Upper bearing of a servo's output shaft, just below the arm. Measured from the seat's open lower end:

- Seat in an ABS cover: 10 mm across, 2 mm deep, ending at a shoulder with a 6.5 mm hole. The bearing goes in from below and must stay without adhesive.
- Shaft: glass-filled nylon, 6 mm, turning through 180 degrees. A 6.8 mm collar on it ends 0.2 mm below the seat and must not be fouled.
- Side load: 24 N lasting; up to 194 N for seconds, when the arm is held on 6 V.
- Play in service: about 0.1 mm, never tight.
- Grease, indoor dust, price under yearly pressure; 100,000 needed a year.

The lasting load is light: 24 N / (6 × 1.8 mm) = 2.2 MPa, and 18 MPa for seconds at a stall. A plain ring carries that, at a fraction of a ball bearing's price. Acetal slides well on the nylon shaft and spares the soft ABS from its glass fibres.

The ring is injection moulded, 2 mm high to fill the seat. Its outside is 10.05 mm, so it presses in with 0.05 mm of interference and holds itself.

Pressing closes the bore by about half of that. I therefore mould the bore at 6.13 mm, which leaves about 0.10 mm of play on the shaft.

A 0.3 mm chamfer outside leads it into the seat. Inside the chamfer is only 0.1 mm, because a larger one would shorten the bearing length.

The part in build123d (millimetres):

```python
"""Output bushing. The upper bearing, pressed up to the seat's shoulder; its bore is drawn as moulded"""

from build123d import *

LEAD_IN = 0.3
RUNNING = 0.06
PRESS_ROOM = 0.07  # the bore is moulded so much freer, since pressing the ring into its seat closes it
JOURNAL_D = 6
BUSH_D = 10
BUSH_H = 2
BUSH_TIGHT = 0.05
BUSH_EDGE = 0.1
BUSH_BORE = JOURNAL_D + RUNNING + PRESS_ROOM
ON_Z = (Align.CENTER, Align.CENTER, Align.MIN)

with BuildPart() as bushing:
    Cylinder((BUSH_D + BUSH_TIGHT) / 2, BUSH_H, align=ON_Z)
    Hole(BUSH_BORE / 2)
    inner, outer = bushing.edges().filter_by(GeomType.CIRCLE).group_by(SortBy.RADIUS)
    chamfer(outer, LEAD_IN)
    chamfer(inner, BUSH_EDGE)

result = bushing.part
```
